- Upper contact of a 100 A outdoor fuse cutout: takes current from the fuseholder's cap to a cable connector, and holds the cap until it is pulled out. 100,000 a year.
- Datum: an M10 bolt's axis on the support's top face.
- The support has 4 mm pegs 12 behind the bolt, and 14 forward, 7.5 aside.
- Connector: M10 bolt 38.5 above the datum, clamping against a steel face 24.5 behind it.
- Cap: dome of 13.5 radius, centre 101.2 forward and 41.5 below, cut flat 11 above that centre. It swings in from the front.
- A coil spring, 25 inside and 30 outside, presses down with 88 N above the dome, 32.5 below the datum. A pin with a 4 mm tail is riveted in its middle.
- The contact moves 5 mm up or down from rest.
- A hood 37 wide inside covers it.

One strip can be conductor, flexure and detent, which saves a joint in the current path. CuCr1Zr conducts well and can be bought hard; a progressive die makes the shape, and recess and tail are silvered.

At 30 × 1.5 mm the strip carries 100 A at 2.2 A/mm², and at 3.5 beside the bolt hole. Its free length is about 78 mm, so 5 mm of travel gives 1.5 × 128,000 × 1.5 × 5 / 78² = 240 MPa. The strip must be ordered at 400 MPa or more.

The recess has a 14 mm floor, 4.5 mm depth and 45 degree walls. The dome bears on the wall as a ring and is centred. In front the strip rises 14 mm over 20, a ramp that the cap climbs when closing.

The rear end turns up as a tail to the connector bolt. Holes of 4.5 mm fit the pegs.

The part in build123d (millimetres):

```python
"""Contact leaf. Origin on the datum; up is -y and forward is -x."""

from math import sqrt
from build123d import *

SHED_R = 47.5
ARM_Y = 141
BOLT_X, BOLT_HOLE = -57.5, 11
PEGS = ((12, 0), (-14, 7.5))
PEG_HOLE = 4.5
MID = SHED_R
PIVOT, LEAN = (-120, 184.5), 2.5
TUBE_X = -51
CAP_Y = -282
CAP_DOME = 13.5
HOLDER = Pos(*PIVOT, MID) * Rot(0, 0, LEAN)
UPPER = Pos(BOLT_X, -ARM_Y, MID)
DOME = (UPPER.inverse() * HOLDER * Pos(TUBE_X, CAP_Y)).position
STRIP_T, STRIP_W, LEAF_R = 1.5, 30, 3
TERMINAL_T = 3
CONNECTOR_Y = 38.5
RECESS_D, RECESS_H = 14, 4.5
SEAT_X, SEAT_Y = DOME.X, DOME.Y - (CAP_DOME * sqrt(2) - RECESS_D / 2 - RECESS_H)  # the dome lies on the 45 degree wall of the recess
UPRIGHT_X = 23
UPRIGHT_END = -53
LEAF_TAB_L = 10
LEAF_TAB_H = 4.5
TAIL_X, LEAF_ROOT = UPRIGHT_X + (TERMINAL_T + STRIP_T) / 2, -34
LEAF_PATH = ((TAIL_X, UPRIGHT_END), (TAIL_X, -STRIP_T / 2), (LEAF_ROOT, -STRIP_T / 2), (SEAT_X + 17, SEAT_Y - STRIP_T / 2),
             (SEAT_X - 20.5, SEAT_Y - STRIP_T / 2), (SEAT_X - 40.5, SEAT_Y - 15))
LEAF_ENDS = (2, 9)
RIVET_HOLE = 4.1
MIN_Z = (Align.CENTER, Align.CENTER, Align.MIN)


def outline(corners):
    """A face from corners (x, y) or (x, y, radius)."""
    with BuildSketch() as sketch:
        Polygon(*[c[:2] for c in corners], align=None)
        for x, y, *radius in corners:
            if any(radius):
                fillet(sketch.vertices().sort_by_distance((x, y, 0))[0], radius[0])
    return sketch.sketch


def strip_section(path, t, r):
    """The edge of a strip of thickness t, bent along a path with inside radius r."""
    points = [Vector(p) for p in path]
    ways = [(b - a).normalized() for a, b in zip(points, points[1:])]
    sides = {1: [], -1: []}
    for p, a, b in zip(points, [ways[0], *ways], [*ways, ways[-1]]):
        mitre, turn = Vector(-a.Y - b.Y, a.X + b.X) / (1 + a.dot(b)), a.cross(b).Z
        for side, corners in sides.items():
            q = p + mitre * (side * t / 2)
            corners.append((q.X, q.Y, r if side * turn > 0 else r + t) if abs(turn) > 1e-6 else (q.X, q.Y))
    return outline(sides[1] + sides[-1][::-1])


def strip(path, t, r, width, ends):
    """A bent strip, its width along z; ends are the corner radii at its start and its end."""
    with BuildPart() as part:
        with BuildSketch():
            add(strip_section(path, t, r))
        extrude(amount=width / 2, both=True)
        for end, radius in zip((path[0], path[-1]), ends):
            if radius:
                fillet([min(part.edges(), key=lambda e: (e.center() - Vector(*end, side * width / 2)).length) for side in (1, -1)], radius)
    return part.part


def across(y):
    """The plane square to y, with local x along x and its normal toward +y."""
    return Plane((0, y, 0), x_dir=(1, 0, 0), z_dir=(0, 1, 0))


def bore(plane, d, length, at=(0, 0), mode=Mode.SUBTRACT):
    """A round hole, or with Mode.ADD a round boss, that runs from a plane along its normal."""
    with Locations(plane * Pos(*at)):
        Cylinder(d / 2, length, align=MIN_Z, mode=mode)


def emboss(plane, d, h, t):
    """A dimple with 45 degree walls, raised along the plane's normal from a sheet whose face is that plane."""
    with Locations(plane):
        Cone(d / 2 + h, d / 2, h, align=MIN_Z)
    with Locations(plane.offset(-t)):
        Cone(d / 2 + h, d / 2, h, align=MIN_Z, mode=Mode.SUBTRACT)


def side_tabs(plane, length, t, high):
    """A tab on each edge of a strip. The plane stands across the strip, its origin in the middle of the sheet, its y toward the tabs."""
    with BuildPart() as tabs:
        with BuildSketch(plane):
            add(strip_section(((0, 0), (STRIP_W / 2 + 1.5 * t, 0), (STRIP_W / 2 + 1.5 * t, high - t / 2)), t, t))
            with Locations((0, 0)):
                Rectangle(STRIP_W, 2 * t, mode=Mode.SUBTRACT)
            mirror(about=Plane.YZ)
        extrude(amount=length)
    return tabs.part


seat = Plane((SEAT_X, SEAT_Y - STRIP_T, 0), z_dir=(0, -1, 0))
with BuildPart() as leaf:
    add(strip(LEAF_PATH, STRIP_T, LEAF_R, STRIP_W, LEAF_ENDS))
    add(side_tabs(Plane((SEAT_X - LEAF_TAB_L / 2, SEAT_Y - STRIP_T / 2, 0), x_dir=(0, 0, 1), z_dir=(1, 0, 0)), LEAF_TAB_L, STRIP_T, LEAF_TAB_H))
    emboss(seat, RECESS_D, RECESS_H, STRIP_T)
    bore(seat, RIVET_HOLE, RECESS_H)
    bore(across(-STRIP_T), BOLT_HOLE, STRIP_T)
    for at in PEGS:
        bore(across(-STRIP_T), PEG_HOLE, STRIP_T, at)
    bore(Plane.YZ.offset(UPRIGHT_X), BOLT_HOLE, 2 * TERMINAL_T, (-CONNECTOR_Y, 0))

result = leaf.part
```
